Where two links of a robot arm meet, eighteen countersunk M3 screws lie in the floor of a groove 114 mm in diameter and 8 mm wide, between skins of 118 mm. Their centres are 3.8 mm from the groove's open end. A separate 2 mm ring fills the far side of the groove, so 6 mm remain for the ring wanted here. It hides the screws and gives the seam a clean edge. At some seams the next link turns past the open end with a gap of 0.5 mm, and must not be touched. Watertightness is provided elsewhere. Service staff must get at the screws by hand, many times over the arm's life, and the ring meets coffee, steam and detergent. Yearly need: 2,500.

A ring that comes off by hand and grips again has to be elastic, so this is a plain band of EPDM, which bears steam and detergent. It is compression moulded in one piece; a joint would show and could open.

It is moulded 112.2 mm inside, 1.8 mm less than the groove. That is a stretch of 1.6%: enough to hold it down, and little enough to roll it aside with the fingers. The section is 6 mm wide and 2.3 mm thick. Once fitted it stands about 0.3 mm proud of the skin, so a fingertip finds its edge.

The outer corner beside the moving link has a 0.5 mm chamfer, which keeps the rubber's most exposed edge back from the gap. The band covers the screws' centres; the last millimetre of their countersinks lies under the neighbouring ring.

The model, in FreeCAD:

```python
"""Large seam band."""

import FreeCAD as App
import Part
from FreeCAD import Vector

PROUD = 0.3  # of a rubber ring over the skin, once it is stretched on
r = 59  # barrel
band_w = 6
band_t, stretch = 2, 0.9  # the band is moulded 1.8 under its groove's diameter


def seam_ring(stretch, low, high, edge):
    """As moulded. It is stretched into the groove between two links; z = 0 is the groove's open end, beside the next link."""
    inner, outer = r - band_t - stretch, r + PROUD - stretch
    ring = Part.makeCylinder(outer, high - low, Vector(0, 0, low))
    rim = [e for e in ring.Edges if abs(e.CenterOfMass.z - high) < 1e-4]
    ring = ring.makeChamfer(edge, rim)
    return ring.cut(Part.makeCylinder(inner, high - low, Vector(0, 0, low)))


def band():
    """It covers the screws in the groove's floor, and is rolled aside to undo them."""
    return seam_ring(stretch, -band_w, 0, 0.5)


result = band()
Part.show(result)
```
